A 2.6 kg battery pack, 206 mm long and 91 mm wide with square ends, lies on a 5 mm foam pad on a drone's 2 mm hub plate. Straps hold it down, and a stop at each end must keep it from sliding lengthwise when a parachute jerks the drone, with up to 128 N. The plate offers two 3.2 mm rivet holes for each stop, 40 mm apart and 9.5 mm beyond the pack's end. Handlers lift packs in and out between flights, so the stop must not grip them. At two packs a drone, 160 stops are needed a year.

The stop needs a foot to rivet down and a wall to lean on, and a short length of stock angle gives both. I saw 15 × 15 × 1.5 mm angle in 6061-T6 to 60 mm and drill two 3.2 mm holes, 9 mm from the corner. The wall then stands 0.5 mm from the pack, so the pack drops in freely.

The pad lifts the pack by 5 mm, which leaves 10 mm of the wall's height in contact. With 128 N acting 8.5 mm above the root, a 60 mm length sees 48 MPa.

The foot points away from the pack, so no rivet head lies under it. This costs the rivets some leverage, as the angle tips about the foot's toe, 6 mm from them, and not about the corner, 9 mm from them. Tipping the wall still pulls each one with only about 110 N, against 71 N with the foot under the pack. Anodising protects the angle outdoors.

The part in CadQuery (millimetres):

```python
"""Pack guide."""

import cadquery as cq

SHEET_T = 1.5
RIVET_HOLE = 3.2
GUIDE_L = 60
GUIDE_RIVETS = 40
GUIDE_RIVET_IN = 9
RAIL_W = 15
SIDES = (-1, 1)

GUIDE_HOLES = [(side * GUIDE_RIVETS / 2, GUIDE_RIVET_IN) for side in SIDES]

part = (
    cq.Workplane("YZ")
    .polyline([(0, 0), (RAIL_W, 0), (RAIL_W, SHEET_T), (SHEET_T, SHEET_T), (SHEET_T, RAIL_W), (0, RAIL_W)])
    .close()
    .extrude(GUIDE_L / 2, both=True)
)
rivet_holes = cq.Workplane("XY").pushPoints(GUIDE_HOLES).circle(RIVET_HOLE / 2).extrude(SHEET_T)

result = part.cut(rivet_holes)
```
